Everything in a 12.7 kg robot mower hangs on this lower half of its splash-proof housing. Datum: ground under the rear axle's middle, x aft, z up. Two gearmotors, 42 mm in diameter and 100 mm long, enter from the sides on the axle at z = 103; their flanges seat at y = ±113, with M4 screws at ±31 by ±18 about the axle, and react 10 Nm. At x = -232 a motor cup, 84 mm wide with guide ribs to radius 42.3, slides up 40 mm on a 5 mm cross rod that starts at z = 142; its 256 mm guard rises from z = 50 to 90. Caster bearings, 17.4 mm wide, enter from below at (-404, ±115) up to z = 130, their stems with a magnet on top to 144. A caster may take 300 N sideways at z = 45. A 68 x 134 x 41 mm battery enters from below at x = 70.5, its top at 114. The lid closes at z = 137 on a 4 mm seal cord. Annual quantity: 10,000.

The motors lie low and the cutter guard needs height, so the floor is stepped. A keel at z = 72 passes under the motors, and the front floor lies at 108, which leaves 18 mm over the raised guard. PP-GF30 with a 3 mm wall gives one stiff, water-resistant moulding.

Each motor slides through a collar of about 42.4 mm, beside four blind bosses for M4 inserts; a slide in the mould forms each side. End to end the motors leave 26 mm for their leads.

The cup runs on four lands without draft, since a tapered well would let it rattle at one end. Two slots guide the rod and stop the cup turning.

The caster towers are closed at the top against water. A 300 N knock, 66 mm below the tower's root, gives about 24 MPa in its 23.2 mm ring, and two ribs brace it further. The rim's groove is 2.7 mm deep, so the cord is squeezed by a third. The screw bosses stand outside it.

CAD program (build123d, mm):

```python
"""Tub."""

import math
from build123d import *

WALL = 3
DRAFT = 1
SIDES = (-1, 1)
CUT = Mode.SUBTRACT
SPLIT = 137  # where tub and upper chassis meet
CHASSIS = [(122, 107.5), (-42, 107.5), (-74, 140), (-425, 140), (-445, 88)]  # half the outline
CHASSIS_R = 14
RIM_OUT, RIM_HIGH = 6, 6
SEAL_OUT = 1.5
GROOVE = (5, 2.7)
RIM_SCREWS = [(132, 55), (55, 117.5), (-110, 150), (-205, 150), (-296, 150), (-385, 150), (-455, 45)]
FLOOR_Z, KEEL_Z = 108, 72  # the undersides of the tub's shallow front and of its keel
KEEL = [(26.5, 86.5), (64, 86.5), (44, CHASSIS[0][1]), (-84, CHASSIS[0][1])]
BAY_DECK, BAY_Z = [(118, 90), (56, 102), (10, 102)], 89  # the step behind the keel, in which the battery's cover lies
BUFFER_X, BUFFER_HALF = -455, 32  # takes a bump at the nose low down, so that the shell isn't tipped off its posts
BOSS = 8
PILOT = 3.3
SMALL_BOSS = 6
SMALL_PILOT = 2.3
BUMP_AT = (-358, -117)
WHEEL_R = 103
PAD_Y, MOTOR_Y = 108, 113  # the tub's side, and the face of its collar and bosses
FLANGE, FLANGE_HOLES = (76, 54), [(-31, 18), (31, 18)]
COLLAR, DRIVE_RING, DRIVE_GROOVE = (42.3, 52), (42, 2), (2.7, 1.5)  # the collar centres the gearmotor, and an O-ring seals it to the plate
DRIVE_INSERT, INSERT_BOSS = (5, 6), 9.5  # M4 heat-set inserts
CASTER_AT = (-404, 115)
CASTER_TOWER, CASTER_TOWER_Z = (17.5, 23.2), (145, 147)  # closed at the top
CASTER_RIB, CASTER_RIB_ANGLES = (2.2, 24), (50, 130)  # thick and high; they brace each tower to the wall
CASTER_SCREW = 27
CUTTER_X = -232
CUP_R = 42
WELL_R, WELL_TOP = CUP_R + 0.7, 188
GUIDE_R = CUP_R + 0.3
GUIDE_PLAY = 0.3
LIFT_ROD = (5, 104)
LIFT_ROD_Z = 142
RING_R = (47, 50.5)
BELLOWS_R = 46
BELLOWS_CUFF = 6
SHIELD_R = 132
SHIELD_L = {"side": 140, "front": 92}
COMB_SCREWS = [(-66, 68), (-30, 68)]
BAY, BAY_TOP = (35.5, 105.5, 68), 117  # the pack stands 16 out of it, to be gripped
BAY_SCREWS = [(BAY[0] + 14, BAY[2] + 11), (BAY[1] - 14, BAY[2] + 11)]
BAY_PLUG = (86.5, 0)
MAIN_AT = (-34, 0, 133)
MAIN_HOLES = [(-74, 48), (74, 48)]
SENSOR_AT = (-420, 0, 120)
SENSOR_HOLES = [(0, 36)]
HALL_Z = 148
HALL_SCREWS = [(-17, 0), (17, 0)]  # from the sensor
SOCKET_AT = (-390, 48)
SOCKET_WASHER = (12, 16, 1)


def both(*spots):
    """Each (x, y) on the left and on the right."""
    return [(x, side * y) for x, y in spots for side in SIDES]


def outline(points, radius=0, inset=0):
    """A polygon with rounded corners, moved in by inset."""
    with BuildSketch() as sketch:
        add(Face(Wire.make_polygon(points)))
        if radius:
            fillet(sketch.vertices(), radius)
        if inset:
            offset(amount=-inset, kind=Kind.INTERSECTION)
    return sketch.face()


def symmetric(half):
    return [*half, *((x, -y) for x, y in reversed(half))]


def oblong(x0, x1, y0, y1, radius=0, inset=0):
    (x0, x1), (y0, y1) = sorted((x0, x1)), sorted((y0, y1))
    x0, x1, y0, y1 = x0 + inset, x1 - inset, y0 + inset, y1 - inset
    return outline([(x0, y0), (x1, y0), (x1, y1), (x0, y1)], radius and max(radius - inset, 0.5))


def centred(x, y, length, width, radius=0):
    return oblong(x - length / 2, x + length / 2, y - width / 2, y + width / 2, radius)


def drafted(face, z0, z1, draft=DRAFT):
    """The face at z0, extruded to z1; it narrows on the way."""
    face = face.moved(Location((0, 0, z0)))
    if face.normal_at().Z * (z1 - z0) < 0:
        face = -face
    way = Vector(0, 0, z1 - z0)
    return Solid.extrude_taper(face, way, draft) if draft else Solid.extrude(face, way)


def pad(faces, z0, z1, draft=DRAFT, mode=Mode.ADD):
    add([drafted(face, z0, z1, draft) for face in (faces if isinstance(faces, list) else [faces])], mode=mode)


def cone(x, y, z0, z1, d, draft=0.5):
    """Diameter d at z0, narrowing toward z1."""
    plane, high = Plane((x, y, z0), x_dir=(1, 0, 0), z_dir=(0, 0, z1 - z0)), abs(z1 - z0)
    return Solid.make_cone(d / 2, d / 2 - high * math.tan(math.radians(draft)), high, plane) if draft else Solid.make_cylinder(d / 2, high, plane)


def pegs(spots, z0, z1, d, draft=0.5, mode=Mode.ADD):
    add([cone(x, y, z0, z1, d, draft) for x, y in spots], mode=mode)


def holes(spots, z0, z1, d, draft=0):
    pegs(spots, z0, z1, d, draft, CUT)


def pilots(spots, mouth, floor, d=PILOT):
    """Cored holes for thread-forming screws."""
    holes(spots, mouth, floor, d + 0.1, 0.55)


def fin(profile, y, thick, edge_z, draft=0.55):
    """A rib along x with the (x, z) profile; it thickens away from its edge."""
    half = lambda z: thick / 2 + abs(z - edge_z) * math.tan(math.radians(draft))
    return Solid.make_loft([Wire.make_polygon([(x, y + way * half(z), z) for x, z in profile]) for way in SIDES], ruled=True)


def wedge(*sections):
    """A ruled body through trapezoids across x: (x below, x above, z below, z above, half width below, half width above)."""
    return Solid.make_loft([Wire.make_polygon([(xb, -yb, zb), (xb, yb, zb), (xt, yt, zt), (xt, -yt, zt)]) for xb, xt, zb, zt, yb, yt in sections], ruled=True)


def chassis_outline(inset=0):
    return outline(symmetric(CHASSIS), CHASSIS_R, inset)


def board_holes(at, spots):
    return [(at[0] + x, at[1] + y) for x, y in spots]


def tub_hall_spots():
    return [*both(CASTER_AT), BUMP_AT]


def caster_screws():
    return both((CASTER_AT[0], CASTER_AT[1] - CASTER_SCREW))


def caster_ribs():
    """From each caster's tower into the middle of the tub's wall."""
    rib = oblong(CASTER_TOWER[0] / 2, 40, -CASTER_RIB[0] / 2, CASTER_RIB[0] / 2)
    places = [Location((x, y, 0), (0, 0, math.copysign(angle, y))) for x, y in both(CASTER_AT) for angle in CASTER_RIB_ANGLES]
    return [(rib.moved(place) & chassis_outline(WALL / 2)).face() for place in places]


def shield_places():
    """Each shield's kind and place; its own +x points away from the cutter."""
    return [(kind, Location((CUTTER_X, 0, 0), (0, 0, angle))) for kind, angle in (("side", -90), ("side", 90), ("front", 180))]


def shield_screws(kind):
    return both((SHIELD_R - 10, SHIELD_L[kind] / 2 - 14))


def shield_spots():
    return [tuple((place * Pos(x, y)).position)[:2] for kind, place in shield_places() for x, y in shield_screws(kind)]


def drive_plane(side, y):
    """Across the axle; z points outward."""
    return Plane((0, side * y, WHEEL_R), x_dir=(-side, 0, 0), z_dir=(0, side, 0))


def drive_seat(side):
    """What stands out of the tub's side for a drive, and the holes in it: a collar for the gearmotor, and four blind bosses."""
    (bore, d), (wide, deep), high, spots = COLLAR, DRIVE_GROOVE, MOTOR_Y - PAD_Y, both(*FLANGE_HOLES)
    seat = [cone(0, 0, -high, 0, d, 1), *(cone(x, y, -high, 0, INSERT_BOSS, 1) for x, y in spots)]
    bores = [cone(0, 0, 0, -high - 8, bore + 0.2, 0.55) + cone(0, 0, 0, -deep, DRIVE_RING[0] + 2 * wide, 2), *(cone(x, y, 0, -DRIVE_INSERT[1] - 0.6, DRIVE_INSERT[0], 0) for x, y in spots)]
    return [[solid.moved(drive_plane(side, MOTOR_Y).location) for solid in solids] for solids in (seat, bores)]


def rim_ears():
    """The place of each rim screw; its own +x points away from the wall."""
    return [Location((x, y, 0), (0, 0, 0 if x > CHASSIS[0][0] else 180 if x < CHASSIS[-1][0] else math.copysign(90, y))) for x, y in both(*RIM_SCREWS)]


def bay_outline(inset=0):
    return oblong(BAY[0], BAY[1], -BAY[2], BAY[2], 4, inset)


def well_lands():
    strips = [drafted(face, FLOOR_Z - BELLOWS_CUFF, WELL_TOP, 0.6) for face in turned_about_z(oblong(CUP_R - 2, CUP_R + 4, -4, 4), 4, 45)]
    return [strip - cone(0, 0, FLOOR_Z - 10, WELL_TOP + 1, 2 * GUIDE_R + GUIDE_PLAY, 0) for strip in strips]


def turned_about_z(face, count, start=0):
    return [face.rotate(Axis.Z, start + 360 * k / count) for k in range(count)]


side_holes = True

rim_z, floor = SPLIT - RIM_HIGH, FLOOR_Z + WALL
steps, bay, wall = ((KEEL, KEEL_Z), (BAY_DECK, BAY_Z)), BAY_Z + WALL, CHASSIS[-1][0]
cutter, lugs, casters = [(CUTTER_X, 0)], both(*RIM_SCREWS), both(CASTER_AT)
main = board_holes(MAIN_AT, both(*MAIN_HOLES))
sensor = board_holes(SENSOR_AT, both(*SENSOR_HOLES))
halls = [spot for at in tub_hall_spots() for spot in board_holes(at, HALL_SCREWS)]
slope = math.tan(math.radians(DRAFT))
with BuildPart() as tub:
    pad(chassis_outline(-RIM_OUT), SPLIT, rim_z)
    pad([chassis_outline()], rim_z, FLOOR_Z)
    for half, under in steps:
        pad(outline(symmetric(half), 6), rim_z, under)
    pad([oblong(-FLANGE[0] / 2 - 1, FLANGE[0] / 2 + 1, side * (PAD_Y - 3), side * PAD_Y) for side in SIDES], rim_z, WHEEL_R - FLANGE[1] / 2, 0)
    # Bosses of the rim screws, each in a flared ear and on a gusset
    pegs(lugs, SPLIT, SPLIT - 17, 9.6)
    ear, gusset = drafted(outline(symmetric([(2, 4), (-4.8, 9.5)])), SPLIT, rim_z), fin([(-11, rim_z + 1), (-2, rim_z + 1), (-2.3, SPLIT - 16), (-11, floor)], 0, 2.6, floor)
    add([solid.moved(place) for place in rim_ears() for solid in (ear, gusset)])
    # The buffer: a plate that hangs from the rim, with two cheeks behind it
    lean = (SPLIT - KEEL_Z) / 90
    add(wedge(*((below, above, KEEL_Z, SPLIT, BUFFER_HALF - 1, BUFFER_HALF) for below, above in ((BUFFER_X, BUFFER_X + lean), (BUFFER_X + 2.4, BUFFER_X + 2.4 + 2 * lean)))))
    pad(oblong(BUFFER_X + 2, wall - RIM_OUT + 1, 2 - BUFFER_HALF, BUFFER_HALF - 2), SPLIT, SPLIT - WALL)
    cheek = [(BUFFER_X + 1.5, KEEL_Z + 1), (BUFFER_X + 1.5, SPLIT - WALL + 0.5), (wall + 1.5, SPLIT - WALL + 0.5), (wall + 1.5, FLOOR_Z + 1), (wall + 60, FLOOR_Z + 1), (wall, KEEL_Z + 1)]
    add([fin(cheek, side * (BUFFER_HALF - 5), 2.2, KEEL_Z) for side in SIDES])
    pad(chassis_outline(WALL - RIM_HIGH * slope), SPLIT, floor, mode=CUT)
    for half, under in steps:
        pad(outline(symmetric(half), 6, WALL), rim_z, under + WALL, mode=CUT)
    groove = drafted(chassis_outline(-SEAL_OUT - GROOVE[0] / 2), SPLIT, SPLIT - GROOVE[1]) - drafted(chassis_outline(GROOVE[0] / 2 - SEAL_OUT), SPLIT - GROOVE[1], SPLIT)
    add(groove, mode=CUT)
    pilots(lugs, SPLIT, SPLIT - 15)
    # Battery bay, open from below
    pad(bay_outline(-WALL), bay, BAY_TOP + WALL)
    pad(bay_outline(0), BAY_Z, BAY_TOP, mode=CUT)
    pad(centred(*BAY_PLUG, 16, 30, 4), BAY_TOP + WALL, BAY_TOP, mode=CUT)
    pegs(both(*BAY_SCREWS), bay, BAY_Z + 14.5, BOSS)
    pad([oblong(x - 1.2, x + 1.2, y, math.copysign(BAY[2] + 1, y)) for x, y in both(*BAY_SCREWS)], bay, BAY_Z + 13)
    pilots(both(*BAY_SCREWS), BAY_Z, BAY_Z + 12.5)
    # Well of the motor cup, with two slots for the lift rod, and the bellows' collar under it
    pegs(cutter, floor, WELL_TOP, 2 * RING_R[0] - 0.6)
    pegs(cutter, FLOOR_Z, FLOOR_Z - BELLOWS_CUFF, 2 * BELLOWS_R)
    add((cone(0, 0, WELL_TOP, FLOOR_Z - BELLOWS_CUFF, 2 * WELL_R + 1.56, 0.52) - well_lands()).moved(Pos(CUTTER_X)), mode=CUT)
    slot = LIFT_ROD[0] / 2 + 0.15
    add(wedge(*((x, x, LIFT_ROD_Z - LIFT_ROD[0] / 2, WELL_TOP, slot, slot + 0.4) for x in (CUTTER_X - 55, CUTTER_X + 55))), mode=CUT)
    # Towers of the casters, open only from below
    pegs(casters, floor, CASTER_TOWER_Z[1], CASTER_TOWER[1], 0.55)
    pad(caster_ribs(), floor, floor + CASTER_RIB[1], 0.55)
    holes(casters, FLOOR_Z, CASTER_TOWER_Z[0], CASTER_TOWER[0], 0.55)
    # Ribs across the floor
    pad([oblong(x - 1, x + 1, -136.8, 136.8) for x in (-320, -145)], floor, floor + 10)
    # Bosses for boards and shields
    pegs([spot for spot in main if spot[0] < 0], floor, MAIN_AT[2], SMALL_BOSS + 0.5)
    pegs([spot for spot in main if spot[0] > 0], BAY_TOP + WALL, MAIN_AT[2], SMALL_BOSS + 0.5)
    pegs(sensor, floor, SENSOR_AT[2], SMALL_BOSS)
    pegs(halls, floor, HALL_Z, SMALL_BOSS + 0.3)
    holes(halls, FLOOR_Z, HALL_Z - 16, 3.4, 0.6)
    pilots(main, MAIN_AT[2], BAY_TOP + 1, SMALL_PILOT)
    pilots(sensor, SENSOR_AT[2], floor, SMALL_PILOT)
    pilots(halls, HALL_Z, HALL_Z - 14, SMALL_PILOT)
    for spots, under in ((shield_spots() + caster_screws(), FLOOR_Z), (both(*COMB_SCREWS), KEEL_Z)):
        pegs(spots, under + WALL, under + 18, BOSS)
        pilots(spots, under, under + 15.5)
    holes([SOCKET_AT], FLOOR_Z, floor, SOCKET_WASHER[0] + 0.4)
    for seat, bores in map(drive_seat, SIDES if side_holes else ()):
        add(seat)
        add(bores, mode=CUT)

result = tub.part
```
